Design the sheet for a servo motor's stator stack, 100 mm long. The motor gives 14.3 N m rated and 42.9 N m peak, with a field of 167 Hz.

From the axis: the rotor is 68.6 mm across and needs 0.7 mm of air all round. The aluminium housing has a 120.0 mm bore, is fitted at 180 °C, works at 110 °C, and must hold the stack by its grip alone.

Twelve coils, one to a tooth, lie between radii 38.3 and 51.9, each 3.4 mm thick at the inner end and 7.0 at the outer. A 0.35 mm liner goes between coil and steel. The winding needle is 2.2 mm wide and passes between neighbouring coils.

The stack has to become one solid block before winding. We make 5,000 motors a year, and our press delivers one piece per stroke.

At 0.5 mm a sheet, 200 make the stack, or a million a year. That pays for a progressive die in M400-50A electrical steel.

The bore is 70, for the air gap. The teeth are 10 mm wide with parallel sides, so the coils sit flat on them. The yoke carries half of a tooth's flux, so it needs at least 5 mm; it has 5.7 at the middle of a slot. The slot backs lie square to the teeth, which gives the coils their full depth beside each tooth. The slot mouth is 3 mm, which passes the 2.2 needle with 0.4 on each side.

Six notches on the rim take welds that join the stack. They lie behind teeth, where the yoke is deepest, and still leave 6.3 mm there.

The outside is 120.2, or 0.2 tight in the housing. Aluminium outgrows steel by about 0.12 mm on this diameter at 110 °C, so 0.08 of grip remains.

The part in build123d (millimetres):

```python
"""Stator lamination."""

import math
from build123d import *

SHEET_T = 0.5
STATOR_D, STATOR_BORE = 120, 70
STATOR_SHRINK = 0.2  # the housing goes on at 180 C; at its working 110 C, 0.08 is left, which holds over ten times the peak torque
SLOTS, TOOTH_W, SLOT_MOUTH, SLOT_NECK, SLOT_FOOT, SLOT_R = 12, 10, 3, 36.3, 38, 0.5
SLOT_BACK = 52.5  # along a tooth, and square to it
HALF_SLOT = 180 / SLOTS
NOTCH_W, NOTCH_FLOOR, NOTCH_DEEP = 4, 2, 1.2


def lean(height, degrees):
    return abs(height) * math.tan(math.radians(degrees))


def polar(radius, degrees):
    return radius * math.cos(math.radians(degrees)), radius * math.sin(math.radians(degrees))


def swung(x, y, degrees):
    return polar(math.hypot(x, y), math.degrees(math.atan2(y, x)) + degrees)


def both_sides(corners):
    """Corners on one side of the x axis, and back along the other."""
    return [*corners, *[(x, -y, *r) for x, y, *r in corners[::-1]]]


def outline(corners, plane=Plane.XY):
    """A face from corners (x, y), or (x, y, radius) where one is rounded."""
    with BuildSketch(plane) as sketch:
        Polygon(*[c[:2] for c in corners], align=None)
        for x, y, radius in (c for c in corners if len(c) > 2):
            fillet(sketch.vertices().sort_by_distance((x, y, 0))[0], radius)
    return sketch.sketch


def flank(x, gap=0):
    """Half the width of a slot at x along its middle, gap off the teeth."""
    return lean(x, HALF_SLOT) - (TOOTH_W / 2 + gap) / math.cos(math.radians(HALF_SLOT))


SLOT_HALF = [(SLOT_NECK, SLOT_MOUTH / 2), (SLOT_FOOT, flank(SLOT_FOOT)), swung(SLOT_BACK, -TOOTH_W / 2, HALF_SLOT)]
SLOT_WALL = [*SLOT_HALF, (SLOT_BACK / math.cos(math.radians(HALF_SLOT)), 0), *[(x, -y) for x, y in SLOT_HALF[::-1]]]
SLOT = [(STATOR_BORE / 2 - 2, SLOT_MOUTH / 2), *SLOT_WALL[:2], *[(x, y, SLOT_R) for x, y in SLOT_WALL[2:-2]], *SLOT_WALL[-2:], (STATOR_BORE / 2 - 2, -SLOT_MOUTH / 2)]
NOTCH_HALF = [(STATOR_D / 2 + NOTCH_DEEP, NOTCH_W - NOTCH_FLOOR / 2), (STATOR_D / 2 - NOTCH_DEEP, NOTCH_FLOOR / 2)]
NOTCH = both_sides(NOTCH_HALF)
NOTCHES = SLOTS // 2

with BuildPart() as sheet:
    with BuildSketch():
        Circle((STATOR_D + STATOR_SHRINK) / 2)
        Circle(STATOR_BORE / 2, mode=Mode.SUBTRACT)
        with PolarLocations(0, SLOTS, HALF_SLOT):
            add(outline(SLOT), mode=Mode.SUBTRACT)
        with PolarLocations(0, NOTCHES):  # the stack is welded along these
            add(outline(NOTCH), mode=Mode.SUBTRACT)
    extrude(amount=SHEET_T)

result = sheet.part
```
